Needed: 8,000 a year of the piece that closes a servo motor's rear, carries the floating bearing and houses encoder and wiring. z = 0 is the housing's rear end, z rearward, y up; angles are seen from the rear.

- Housing: bore 78, 89 square; M4 threads on a 93 circle at 30, 150, 240, 300°. Sealed.
- Bearing 15 x 35 x 11 from z = −11, free to slide without creeping; wave washer behind it, 1.5 high, 80 N. Radial load 255 N.
- Sockets through the front wall at radius 27.5: 7 x 17.4 at 105°, 6 x 9 at 60°.
- Two connectors on top: 28 square, axes at x = ±20, z = 16, seats at y = 45, M3 on a 22.6 square. The largest plug to pass under them is 7 x 17.4.
- Encoder, 46 across: M3 feet at radius 31.5, 0 and 180°, z = 15. M4 earth screw at 152°, same radius and height.
- Cover: face at z = 32, 75 register, M3 thread-rolling screws at radius 40.6, every 90°.

A deep box with a bearing hub, bosses and a connector pad would waste most of a solid block, so it is die cast in A380. A slide forms the two wire passages. Turning, milling and drilling finish only seats, joint faces and holes.

The front wall is 4 thick. Its bearing hub, 42 outside, reaches forward to z = −12. The seat is 35.02, so the ring slides under the washer, and an O-ring groove keeps it from creeping. A 28 bore leaves a lip behind the washer.

The socket windows have at least 1 mm of play on each side. Each wire passage tapers from 22.8 to 21.6 for draft; the plug measures 18.8 across its corners and still passes.

Tether and earth bosses grow from the cavity's wall and are faced together at z = 15. The connector pad is 70 to 71 wide, as it has draft, and the two bases need 68. Beside it the sides step back to clear the upper screw heads. The cover's holes are plain, 2.75 by 9 deep, as its screws roll their own threads.

The part in CadQuery (millimetres):

```python
"""Rear shield."""

import math
import cadquery as cq

FRAME = 89.4
SLIP = 0.04
FLOATING_RING_PLAY = 0.02
LEAD_IN = 0.5
STOCK = 0.6  # left on cast faces that are machined
DRAFT_OUT, DRAFT_IN, DRAFT_DEEP = 1.5, 3, 1
PITCH = {2.5: 0.45, 3: 0.5, 4: 0.7, 5: 0.8}
CLEARANCE_HOLE = {2.5: 2.9, 3: 3.4, 4: 4.5}
REAR_BEARING, REAR_BEARING_AT = (15, 35, 11, 21.4), 103
CREEP_GROOVE_DEPTH = 1.25  # an O-ring round each outer ring stops it creeping when the warm seat opens by 0.03
WAVE_ROOM = 1.5
SPIGOT_L, SPIGOT_WALL = 7, 3.75
SEAL_GROOVE_W = 2
SEAL_GROOVE_DEPTH = 1.15
SEAL_AT = 3.5
TIE_CIRCLE = 93
TIE_THREAD = 4
BODY_END = 114
RELIEF, RELIEF_R, EDGE_R = 28, 5, 1.5
REAR_W, REAR_L, PAD_W, PAD_TOP, LEDGE = 88.6, 32, 71, 45, 18
REAR_WALL = 4
CREASE_AT, CREASE_W, CREASE_DEPTH = 13, 3, 0.5
REAR_TIE_ANGLES = (30, 150, 240, 300)
REAR_HUB_D, REAR_HUB_L, REAR_LIP_D = 42, 12, 28
REAR_SEAT_END = REAR_BEARING_AT + REAR_BEARING[2] + WAVE_ROOM - BODY_END
COVER_REGISTER_D = 75
TETHER_BOSS_D, EARTH_BOSS_D, BOSS_TOP, BOSS_R = 6.2, 8, 15, 31.5
TETHER_ANGLES, EARTH_ANGLE, BOSS_THREAD_DEPTH = (0, 180), 152, 8
LEAD_R, THERMAL_ANGLE, PHASE_ANGLE, WINDOW_PLAY = 27.5, 60, 105, 1  # the stator's two sockets look through windows in the wall
WIRE_HOLE, WIRE_HOLE_DEPTH = 22.8, 23.5
LOBE_CORE, LOBE_CORE_D = (37.9, -21.7), 6.8
COVER_SCREW_R = 40.6
COVER_PILOT_HOLE, COVER_PILOT_DEPTH = 2.75, 9  # for DIN 7500 thread-rolling screws in a die casting
STATOR_D = 78
PHASE_WAYS, THERMAL_WAYS = (3, 5.7, 1.4, 7), (2, 3, 0.7, 6)  # of a socket: ways, pitch, diameter of its tails, thickness
HEADER_END = 3
CONNECTOR_X, CONNECTOR_AT = 20, 130
BASE_SCREW_PITCH = 22.6
BASE_THREAD_DEPTH = 4.8


def polar(radius, angle):
    return radius * math.cos(math.radians(angle)), radius * math.sin(math.radians(angle))


def lean(height, angle):
    """How far a face with that draft moves over the height."""
    return height * math.tan(math.radians(angle))


COVER_SCREWS = [polar(COVER_SCREW_R, 90 * k) for k in range(4)]
BASE_SCREWS = [(a * BASE_SCREW_PITCH / 2, b * BASE_SCREW_PITCH / 2) for a in (1, -1) for b in (1, -1)]
REAR_SPIGOT_BORE = STATOR_D - 2 * SPIGOT_WALL
REAR_BORE_D = REAR_BEARING[1] + FLOATING_RING_PLAY
REAR_CREEP_AT = REAR_BEARING_AT + REAR_BEARING[2] / 2


def header_size(ways):
    """Thickness and width of a socket."""
    count, pitch, _, thick = ways
    return thick, (count - 1) * pitch + 2 * HEADER_END


def outline(points):
    """A closed outline; points are (x, y), or (x, y, corner radius)."""
    corners = [p[:2] for p in points]
    sketch = cq.Sketch().polygon([*corners, corners[0]])
    for p in points:
        if len(p) > 2:
            sketch = sketch.vertices(cq.selectors.NearestToPointSelector((p[0], p[1], 0))).fillet(p[2]).reset()
    return sketch


def turned(*points):
    """A half section turned about the z axis; points are (radius, z), or (radius, z, corner radius)."""
    return cq.Workplane("XZ").placeSketch(outline(points)).revolve(360, (0, 0, 0), (0, 1, 0))


def both_sides(half):
    """The points of a right half, followed by their mirror images."""
    return [*half, *[(-p[0], *p[1:]) for p in reversed(half)]]


def ring(inner_d, outer_d, z0, z1):
    return turned((inner_d / 2, z0), (outer_d / 2, z0), (outer_d / 2, z1), (inner_d / 2, z1))


def drill_depth(thread, depth):
    """A blind hole is drilled three pitches deeper than its thread."""
    return depth + 3 * PITCH[thread]


def blind_hole(d, depth, *mouth):
    """The room of a drilled hole that goes down from z = 0; mouth is the outline of what is cut wider."""
    return turned((0, 0), *(mouth or [(d / 2, 0)]), (d / 2, -depth), (0, -depth - lean(d / 2, 31)))


def tapped_hole(thread, depth):
    """Chamfered."""
    core = round(thread - PITCH[thread], 2)
    return blind_hole(core, drill_depth(thread, depth), (thread / 2 + 0.3, 0), (thread / 2, -0.3), (thread / 2, -depth), (core / 2, -depth))


def creep_groove(bearing, middle):
    return ring(bearing[1] - 1, bearing[1] + 2 * CREEP_GROOVE_DEPTH, middle - SEAL_GROOVE_W / 2, middle + SEAL_GROOVE_W / 2)


def spigot(bore):
    """The turned outline of a spigot for that bore, from its root at z = 0 down to its tip, with the O-ring's groove."""
    r, floor = (bore - SLIP) / 2, bore / 2 - SEAL_GROOVE_DEPTH
    near, far = SEAL_AT - SEAL_GROOVE_W / 2, SEAL_AT + SEAL_GROOVE_W / 2
    return [(r, 0), (r, -near), (floor, -near), (floor, -far), (r, -far), (r, LEAD_IN - SPIGOT_L), (r - LEAD_IN, -SPIGOT_L)]


def rear_outline(top, lugs=False):
    """The rear shield's section: connector pad on top, two creases in each side, and reliefs for four screw heads unless it is cut through their lugs."""
    half, pad = REAR_W / 2, PAD_W / 2
    r_out, r_in = EDGE_R + 0.5, 3
    crease = [(half, -CREASE_W / 2), (half - CREASE_DEPTH, 0, 1), (half, CREASE_W / 2)]
    side = [(x, y + at_y, *r) for at_y in (-CREASE_AT, CREASE_AT) for x, y, *r in crease]
    if lugs:
        points = [(RELIEF, -half, r_out), (RELIEF, -RELIEF, RELIEF_R), (half, -RELIEF, r_out), *side, (half, RELIEF, r_out), (pad, RELIEF, r_in)]
    else:
        points = [(LEDGE, -half, r_out), (LEDGE, -pad, r_in), (RELIEF, -pad, r_out), (RELIEF, -RELIEF, RELIEF_R), (half, -RELIEF, r_out),
                  *side, (half, LEDGE, r_out), (pad, LEDGE, r_in)]
    return outline(both_sides([*points, (pad, top, r_out)]))


def wire_hole_core():
    """The room of one passage under a connector, narrowing downward from z = 0."""
    return turned((0, 2), (WIRE_HOLE / 2 + lean(2, DRAFT_OUT), 2), (WIRE_HOLE / 2 - lean(WIRE_HOLE_DEPTH, DRAFT_OUT), -WIRE_HOLE_DEPTH), (0, -WIRE_HOLE_DEPTH))


def lobe_core():
    """The room that cores out a lower corner, under the cover."""
    end = REAR_L + STOCK
    return turned((0, REAR_WALL), (LOBE_CORE_D / 2 - lean(end - REAR_WALL, DRAFT_OUT), REAR_WALL, 1.5), (LOBE_CORE_D / 2, end), (0, end))


def socket_window(ways, angle):
    """The room of the window for one of the stator's sockets, narrowing upward through the wall."""
    spread = lean(REAR_WALL, 2 * DRAFT_IN)
    thick, width = [size + 2 * (WINDOW_PLAY + spread) for size in header_size(ways)]
    window = cq.Sketch().rect(thick, width).vertices().fillet(1.5 + spread).reset()
    return (
        cq.Workplane("XY")
        .placeSketch(window)
        .extrude(REAR_WALL, taper=2 * DRAFT_IN)
        .translate((LEAD_R, 0, 0))
        .rotate((0, 0, 0), (0, 0, 1), angle)
    )


PAD_SEATS = [cq.Location(cq.Plane((side * CONNECTOR_X, PAD_TOP, CONNECTOR_AT - BODY_END), (1, 0, 0), (0, 1, 0))) for side in (1, -1)]


def rear_cavity():
    """The room of the encoder's cavity, less the bosses for the tether and the earth screw."""
    mouth, end = (COVER_REGISTER_D - STOCK) / 2, REAR_L + STOCK
    cavity = turned((0, REAR_WALL), (mouth - lean(end - REAR_WALL, DRAFT_DEEP), REAR_WALL), (mouth, end), (0, end))
    spread = lean(BOSS_TOP, DRAFT_OUT)
    for angles, d in ((TETHER_ANGLES, TETHER_BOSS_D), ((EARTH_ANGLE,), EARTH_BOSS_D)):
        boss = (
            cq.Workplane("XY", origin=(0, 0, STOCK))
            .moveTo(BOSS_R + d / 2, 0)
            .slot2D(2 * (d + spread), d + 2 * spread)
            .extrude(BOSS_TOP, taper=DRAFT_OUT)
        )
        for angle in angles:
            cavity = cavity.cut(boss.rotate((0, 0, 0), (0, 0, 1), angle))
    roots = cavity.edges().filter(
        lambda e: e.BoundingBox().zlen > BOSS_TOP / 2 and e.Center().z < BOSS_TOP and math.hypot(e.Center().x, e.Center().y) > mouth - 1
    )
    return roots.add(cavity.faces("<Z").edges()).fillet(1)


def rear_casting():
    """The rear shield as it leaves the die; z = 0 is the face that meets the housing."""
    face, end, tip, nose = -STOCK, REAR_L + STOCK, -SPIGOT_L - STOCK, -REAR_HUB_L - STOCK
    seat, lip, hub = REAR_BEARING[1] / 2 - STOCK, REAR_LIP_D / 2 - STOCK, REAR_HUB_D / 2
    seat_end = REAR_SEAT_END - STOCK
    top = PAD_TOP + STOCK + lean(REAR_L / 2, DRAFT_DEEP)
    base = cq.Workplane("XY", origin=(0, 0, face))
    casting = base.placeSketch(rear_outline(top)).extrude(end - face, taper=DRAFT_DEEP)
    lugs = cq.Workplane("XY", origin=(0, 0, face)).placeSketch(rear_outline(top, lugs=True)).extrude(REAR_WALL - face, taper=DRAFT_DEEP)
    casting = casting.union(lugs)
    # spigot and bearing hub
    rim, recess = STATOR_D / 2 + STOCK, REAR_SPIGOT_BORE / 2 + 0.5
    casting = (
        casting
        .union(turned((0, 0), (rim + lean(-tip, DRAFT_IN), 0), (rim, tip), (0, tip)))
        .cut(turned((0, tip), (recess, tip), (recess - lean(-tip, DRAFT_IN), 0, 0.8), (0, 0)))
        .union(turned((0, 1), (hub + 2, 1), (hub + 2, 0), (hub, 0, 0.8), (hub - lean(-nose, 2), nose), (0, nose)))
        .cut(turned((0, nose), (seat, nose), (seat - lean(seat_end - nose, DRAFT_IN), seat_end, 0.8),
                    (lip - lean(REAR_WALL - seat_end, DRAFT_IN), seat_end), (lip, REAR_WALL), (0, REAR_WALL)))
        .cut(rear_cavity())
    )
    for side in (1, -1):
        casting = casting.cut(lobe_core().translate((side * LOBE_CORE[0], LOBE_CORE[1], 0)))
    for ways, angle in ((PHASE_WAYS, PHASE_ANGLE), (THERMAL_WAYS, THERMAL_ANGLE)):
        casting = casting.cut(socket_window(ways, angle))
    for pad_seat in PAD_SEATS:
        casting = casting.cut(cq.Workplane(obj=wire_hole_core().val().moved(pad_seat)))
    return casting


def make_rear_shield():
    far, nose, seat, register = FRAME, -REAR_HUB_L, REAR_BORE_D / 2, COVER_REGISTER_D / 2
    shield = rear_casting()
    # joint face, spigot and bearing seat
    shield = shield.cut(
        turned((far, 0), *spigot(STATOR_D), (REAR_HUB_D / 2 + 2, -SPIGOT_L), (REAR_HUB_D / 2 + 2, nose), (seat + LEAD_IN, nose), (seat, nose + LEAD_IN),
               (seat, REAR_SEAT_END), (REAR_LIP_D / 2, REAR_SEAT_END), (REAR_LIP_D / 2, REAR_WALL), (0, REAR_WALL), (0, nose - 1), (far, nose - 1))
    )
    shield = shield.cut(creep_groove(REAR_BEARING, REAR_CREEP_AT - BODY_END))
    # back face, the cover's register and the faces of the bosses
    shield = shield.cut(
        turned((0, BOSS_TOP), (register, BOSS_TOP), (register, REAR_L - 2 * LEAD_IN), (register + LEAD_IN, REAR_L),
               (far, REAR_L), (far, REAR_L + 1), (0, REAR_L + 1))
    )
    # connector pad
    shield = shield.cut(cq.Workplane("XY").box(FRAME, 3, REAR_L + 2).translate((0, PAD_TOP + 1.5, REAR_L / 2)))
    base_hole = tapped_hole(3, BASE_THREAD_DEPTH).val()
    for pad_seat in PAD_SEATS:
        for x, y in BASE_SCREWS:
            shield = shield.cut(cq.Workplane(obj=base_hole.moved(pad_seat * cq.Location((x, y, 0)))))
    # holes
    for angle in TETHER_ANGLES:
        shield = shield.cut(tapped_hole(3, BOSS_THREAD_DEPTH).translate((*polar(BOSS_R, angle), BOSS_TOP)))
    shield = shield.cut(tapped_hole(4, BOSS_THREAD_DEPTH).translate((*polar(BOSS_R, EARTH_ANGLE), BOSS_TOP)))
    for x, y in COVER_SCREWS:
        shield = shield.cut(blind_hole(COVER_PILOT_HOLE, COVER_PILOT_DEPTH).translate((x, y, REAR_L)))
    tie_holes = (
        cq.Workplane("XY", origin=(0, 0, -1))
        .pushPoints([polar(TIE_CIRCLE / 2, angle) for angle in REAR_TIE_ANGLES])
        .circle(CLEARANCE_HOLE[TIE_THREAD] / 2)
        .extrude(REAR_WALL + 1)
    )
    return shield.cut(tie_holes)


result = make_rear_shield()
```
